A servo motor drives a robot wrist's tilt through this pinion. Take the end face of the motor's shaft as zero, positive away from the motor.

The shaft is 14 mm thick and has an 8 mm socket, 24 mm deep with a 0.5 mm lead-in at its mouth, to hold the pinion. The driven wheel has 72 teeth of module 1 with a −0.3 shift, lies from 28 to 40 mm, and is 44 mm away between centres. The ratio is 4.5:1.

Two more wheels turn on the driven wheel's axis and must not be touched. One is 73.4 mm in diameter, from 15 to 25 mm. The other is 126.8 mm in diameter and begins at 43 mm.

Nothing supports the pinion's far end. It passes about 2 N·m at peak and runs at up to 4,300 rpm in oil. Annual need: 2,000.

A ratio of 4.5:1 against 72 teeth means 16 teeth. A +0.3 shift avoids undercut and cancels the wheel's, so the centres stay at 44 mm.

The neck decides the shape. It passes a wheel whose rim comes within 44 − 36.7 = 7.3 mm of the pinion's axis. A 12 mm neck leaves 1.3 mm there. The 18.6 mm toothed end only begins at 27 mm, 2 mm beyond that wheel, and stops at 41 mm, 2 mm short of the next.

The shank is 8.02 mm thick and 22 mm long, and is pressed into the socket. It is also the weakest section. The tooth force of about 266 N acts 34 mm out, so it bends the shank with 9 N·m, or 180 MPa.

That stress reverses with every turn, and a sharp corner between shank and neck would raise it about threefold, to 540 MPa, and could start a fatigue crack. This corner therefore has a 0.4 mm radius, which fits inside the socket's lead-in. It keeps the peak to about twice the plain stress, or 365 MPa, which a case-hardened surface bears.

With that radius, the part suits 16MnCr5, turned with shank and teeth in one piece, hobbed, case-hardened, and ground on the shank.

CAD program (CadQuery, mm):

```python
"""Tilt motor pinion."""

import math
import cadquery as cq

SEAT = 0.01
LEAD_IN = 0.5


def polar(radius, angle):
    return radius * math.cos(math.radians(angle)), radius * math.sin(math.radians(angle))


BACKLASH = 0.03
SHAFT_PINION = (1, 16, 0.3, BACKLASH)  # module, teeth, shift, backlash
SOCKET = 8
SHANK = 22  # of a pinion, pressed into the motor's shaft
SHANK_ROOT = 0.4  # radius between shank and neck, which must fit inside the socket's lead-in


def tip(gear):
    m, z, shift, _ = gear
    return m * (z + 2 + 2 * shift)


def half_tooth(gear, r):
    """Half the angle that an involute tooth takes up at a radius."""
    m, z, shift, backlash = gear
    pressure = math.radians(20)
    at_r = math.acos(min(1, m * z / 2 * math.cos(pressure) / r))
    thickness = m * (math.pi / 2 + 2 * shift * math.tan(pressure)) - backlash
    return math.degrees(thickness / (m * z) + math.tan(pressure) - pressure - math.tan(at_r) + at_r)


def tooth_gaps(gear, a, b):
    """The spaces between spur teeth, the first tooth on +x."""
    m, z, _, _ = gear
    top, root = tip(gear) / 2 + 0.05, tip(gear) / 2 - 2.25 * m
    foot = max(root, m * z / 2 * math.cos(math.radians(20)))
    middle, pitch = (foot + top) / 2, 360 / z

    def flank(r, k, side):
        return polar(r, k * pitch + side * half_tooth(gear, r))

    gaps = cq.Workplane("XY", origin=(0, 0, a)).circle(top + 2).moveTo(*flank(root, 0, -1))
    for k in range(z):
        gaps = (
            gaps.lineTo(*flank(foot, k, -1))
            .threePointArc(flank(middle, k, -1), flank(top, k, -1))
            .lineTo(*flank(top, k, 1))
            .threePointArc(flank(middle, k, 1), flank(foot, k, 1))
            .lineTo(*flank(root, k, 1))
            .lineTo(*flank(root, k + 1, -1))
        )
    return gaps.close().extrude(b - a)


# z = 0 is the end of the motor's shaft
neck, a, b = 12, 27, 41
shank_r = (SOCKET + 2 * SEAT) / 2
tip_r = tip(SHAFT_PINION) / 2

blank = (
    cq.Workplane("XZ")
    .moveTo(0, -SHANK)
    .lineTo(shank_r - LEAD_IN, -SHANK)
    .lineTo(shank_r, -SHANK + LEAD_IN)
    .lineTo(shank_r, -SHANK_ROOT)
    .tangentArcPoint((shank_r + SHANK_ROOT, 0), relative=False)
    .lineTo(neck / 2, 0)
    .lineTo(neck / 2, a)
    .lineTo(tip_r, a)
    .lineTo(tip_r, b - LEAD_IN)
    .lineTo(tip_r - LEAD_IN, b)
    .lineTo(0, b)
    .close()
    .revolve(360, (0, 0, 0), (0, 1, 0))
)

result = blank.cut(tooth_gaps(SHAFT_PINION, a, b))
```
